Design the driven gear on a toy quadcopter's rotor shaft. Heights are from the gear's lower face.

- It meshes with a nylon pinion of 9 teeth, module 0.3, 20°, profile shift +0.4, at 10.8 mm centres that may be 0.1 mm out.
- The ratio is 7 to 1.
- The shaft's knurled end is 1.75 to 1.80 mm across and 3.9 mm long, below a 1.96 mm journal.
- A bronze bush, 4 mm across, has its lower face at 4.15 mm. Rotor lift of 0.5 N pushes the gear up against it; 0.25 mm of play is wanted.
- The motor's holder overhangs the teeth at 2.3 mm. The housing's floor is 0.4 mm below.
- 9 mN m at most, 5,000 rpm, no grease.
- Every gram counts. 400,000 a year.

Nine pinion teeth at 7 to 1 call for 63 here. The shift is −0.4, to suit the pinion. The teeth are thinned for 0.1 mm of backlash, so the pair still turns with the centres 0.1 mm close.

Acetal is moulded: it is slippery against both the nylon pinion and the bronze bush, and holds its size. The peak tooth load is only 9 mN m / 9.45 mm = 0.95 N.

The teeth are 1.8 mm wide, which leaves 0.25 mm under the motor's holder when the gear is raised. The hub alone rises to 3.9 mm, to meet the bush with the wanted play and to use the whole knurl. Its bore of 1.7 mm, +0.02 / −0.045, is at least 0.03 mm tight.

Between hub and rim the web is 0.9 mm, with six 4 mm holes to save weight.

The model, in CadQuery:

```python
"""Main gear."""

import math
import cadquery as cq

DRAFT = 1
MODULE = 0.3
GEAR_TEETH = 63
SHIFT = 0.4
ADDENDUM = 0.95
DEDENDUM = 1.35
BACKLASH = 0.1
GEAR_W = 1.8
GEAR_WEB = 0.9
GEAR_RIM_R = 8
GEAR_HUB_D = 4
GEAR_HUB_H = 3.9
GEAR_HOLE_R, GEAR_HOLE_D = 5.1, 4
KNURL_HOLE_D = 1.7


def tan(degrees):
    return math.tan(math.radians(degrees))


def gear_outline(teeth, shift, backlash=0):
    """Involute teeth of 20 degrees, with one tooth on +x. The pair stays in mesh with its centres 0.1 off either way."""
    pitch_r, pressure = MODULE * teeth / 2, math.radians(20)
    base_r, tip_r, root_r = pitch_r * math.cos(pressure), pitch_r + MODULE * (ADDENDUM + shift), pitch_r + MODULE * (shift - DEDENDUM)
    thick = MODULE * (math.pi / 2 + 2 * shift * math.tan(pressure)) - backlash
    involute = lambda angle: math.tan(angle) - angle
    half = lambda r: thick / (2 * pitch_r) + involute(pressure) - involute(math.acos(min(base_r / r, 1)))
    polar = lambda r, angle: (r * math.cos(angle), r * math.sin(angle))
    middle_r, step = (root_r + tip_r) / 2, 2 * math.pi / teeth
    outline = cq.Workplane("XY").moveTo(*polar(root_r, -half(root_r)))
    for k in range(teeth):
        if k:
            outline = outline.lineTo(*polar(root_r, k * step - half(root_r)))
        outline = (
            outline
            .threePointArc(polar(middle_r, k * step - half(middle_r)), polar(tip_r, k * step - half(tip_r)))
            .lineTo(*polar(tip_r, k * step + half(tip_r)))
            .threePointArc(polar(middle_r, k * step + half(middle_r)), polar(root_r, k * step + half(root_r)))
        )
    return outline.close()


web = cq.Workplane("XY", origin=(0, 0, GEAR_WEB))
rim_h, hub_h = GEAR_W - GEAR_WEB, GEAR_HUB_H - GEAR_WEB
recess = web.circle(GEAR_RIM_R).extrude(rim_h, taper=-3)
hub = web.circle(GEAR_HUB_D / 2 + hub_h * tan(DRAFT)).extrude(hub_h, taper=DRAFT)
holes = cq.Workplane("XY").polarArray(GEAR_HOLE_R, 0, 360, 6).circle(GEAR_HOLE_D / 2).extrude(GEAR_WEB)

result = (
    gear_outline(GEAR_TEETH, -SHIFT, BACKLASH)
    .extrude(GEAR_W)
    .cut(recess)
    .union(hub)
    .cut(holes)
    .faces(">Z").workplane(origin=(0, 0, 0)).hole(KNURL_HOLE_D)
    .faces(">Z").edges(cq.selectors.RadiusNthSelector(0)).chamfer(0.1)
)
```
